Thirty of these sheets make the 15 mm stator core of a five-phase stepping motor, so we need 90,000 a year. The rotor inside is 22 mm across with 50 teeth, and runs with a 0.05 mm air gap. Its speed reaches 3,500 r/min, which reverses the field at up to 2.9 kHz.

Measured from the axis, four M3 screws pass on a 26.2 mm square. The end brackets are 38 mm square with corners turned to 42.5 mm, and the core should be flush with them. Each phase is one opposite pair of coils, wound in place by a 0.8 mm needle that must reach each slot through its mouth. Allow 0.72 mm of insulation on the slot walls. The bore is finished by honing once the core is bonded.

At 90,000 a year a progressive die is the only sensible way to cut 40 fine teeth alike. Coated M400-50A limits the eddy currents between sheets; losses at 2.9 kHz still need a test.

Five opposite pairs make ten poles, 36° apart. With five teeth a pole, the shift between the phases would close four of the ten slot mouths to the needle, so each pole has four. Each pole's teeth stand two fifths of a pitch on from its neighbour's, which separates the phases, and the narrowest mouth is still 1.3 mm.

A tooth is 0.64 mm wide. Four of them make 2.6 mm, and the pole's neck is that wide. The back iron carries half of a pole's flux, so it needs 1.3 mm. It has 3 mm at the flats, and 0.9 mm inside plus 1.1 mm outside each 3.2 mm screw hole. The finished bore is 22.1 mm. The model shows it so; the die must cut it about 0.03 mm a side smaller, or the hone has nothing to take.

The model, in FreeCAD:

```python
"""Stator lamination."""

import FreeCAD as App
import Part
from FreeCAD import Vector
from math import asin, cos, degrees, radians, sin, tan

FRAME_FLATS, FRAME_CORNERS = 38, 42.5  # as the end brackets: a square with turned corners
SHEET = 0.5  # electrical steel M400-50A, with its insulating coat
POLES, POLE_TEETH, ROTOR_TEETH = 10, 4, 50
POLE_PITCH, TOOTH_PITCH = 360 / POLES, 360 / ROTOR_TEETH
POLE_ANGLES = [90 + k * POLE_PITCH for k in range(POLES)]
SLOT_ANGLE = POLE_ANGLES[0] + POLE_PITCH / 2
PHASE_SHIFT = 2 / 5 * TOOTH_PITCH  # of the teeth, from one pole to the next
ROTOR_D, AIR_GAP = 22, 0.05  # the rotor is ground h6, the stator honed H6
STATOR_BORE = ROTOR_D + 2 * AIR_GAP
TOOTH_GAP, TOOTH_DEPTH = 0.75, 0.55
POLE_WIDTH, SHOE_BACK, SLOT_R, SLOT_FILLET = 2.6, 12.2, 16, 0.5
BOLT_SQUARE = 26.2
BOLT_HOLE = 3.2

Z = Vector(0, 0, 1)


def polar(r, angle):
    return Vector(r * cos(radians(angle)), r * sin(radians(angle)), 0)


def extruded(edges):
    return Part.Face(Part.Wire(edges)).extrude(Z * SHEET)


def frame_outline():
    square = Part.makeBox(FRAME_FLATS, FRAME_FLATS, SHEET, Vector(-FRAME_FLATS / 2, -FRAME_FLATS / 2, 0))
    return square.common(Part.makeCylinder(FRAME_CORNERS / 2, SHEET))


BOLTS = [Vector(i * BOLT_SQUARE / 2, j * BOLT_SQUARE / 2, 0) for i, j in ((1, 1), (-1, 1), (-1, -1), (1, -1))]


def pole_teeth(k):
    """The angles of pole k's teeth, as near the pole's middle as its phase allows; every slot's mouth stays open on its centre line."""
    shift = (k * PHASE_SHIFT + TOOTH_PITCH / 2) % TOOTH_PITCH - TOOTH_PITCH / 2
    return [POLE_ANGLES[k] + shift + (i - (POLE_TEETH - 1) / 2) * TOOTH_PITCH for i in range(POLE_TEETH)]


def slot_corners(inset):
    """Where a pole's flank meets the shoe's back and the slot's bottom, so far inside the slot that lies on +x."""
    a, flank, back, r = radians(POLE_PITCH / 2), POLE_WIDTH / 2 + inset, SHOE_BACK + inset, SLOT_R - inset
    return Vector(back, back * tan(a) - flank / cos(a), 0), polar(r, degrees(a - asin(flank / r)))


def other_side(point):
    return Vector(point.x, -point.y, 0)


def slot_outline():
    """The winding slot on +x."""
    shoe, bottom = slot_corners(0)
    sides = Part.makePolygon([bottom, shoe, other_side(shoe), other_side(bottom)])
    arc = Part.Arc(other_side(bottom), Vector(SLOT_R, 0, 0), bottom).toShape()
    slot = extruded(sides.Edges + [arc])
    corners = [e for e in slot.Edges
               if abs(e.CenterOfMass.z - SHEET / 2) < 1e-6 and e.CenterOfMass.x > (SHOE_BACK + SLOT_R) / 2]
    return slot.makeFillet(SLOT_FILLET, corners)


def stator_window(stock=0.0):
    """The bore with its 40 teeth, and the mouths of the ten slots; stock is what the die leaves on the teeth for honing, and 0 gives the finished bore."""
    r = STATOR_BORE / 2
    half_tooth = TOOTH_PITCH / 2 - degrees(TOOTH_GAP / 2 / r)

    # a round-bottomed gap between two teeth, on +x
    h = TOOTH_GAP / 2
    x = r + TOOTH_DEPTH - h
    sides = Part.makePolygon([Vector(x, h, 0), Vector(x - 1, h, 0), Vector(x - 1, -h, 0), Vector(x, -h, 0)])
    arc = Part.Arc(Vector(x, -h, 0), Vector(x + h, 0, 0), Vector(x, h, 0)).toShape()
    gap = extruded(sides.Edges + [arc])

    openings = [gap.rotated(Vector(), Z, a + TOOTH_PITCH / 2) for k in range(POLES) for a in pole_teeth(k)[:-1]]
    for k in range(POLES):
        first, last = pole_teeth(k)[-1] + half_tooth, pole_teeth((k + 1) % POLES)[0] - half_tooth
        points = [polar(r - 0.5, first), polar(r + 2, first), polar(r + 2, last), polar(r - 0.5, last)]
        openings.append(extruded(Part.makePolygon(points + points[:1]).Edges))
    return Part.makeCylinder(r - stock, SHEET).multiFuse(openings).removeSplitter()


slot = slot_outline()
sheet = frame_outline().cut(stator_window())
sheet = sheet.cut([slot.rotated(Vector(), Z, SLOT_ANGLE + k * POLE_PITCH) for k in range(POLES)])
sheet = sheet.cut([Part.makeCylinder(BOLT_HOLE / 2, SHEET, p) for p in BOLTS])

result = sheet.removeSplitter()
Part.show(result)
```
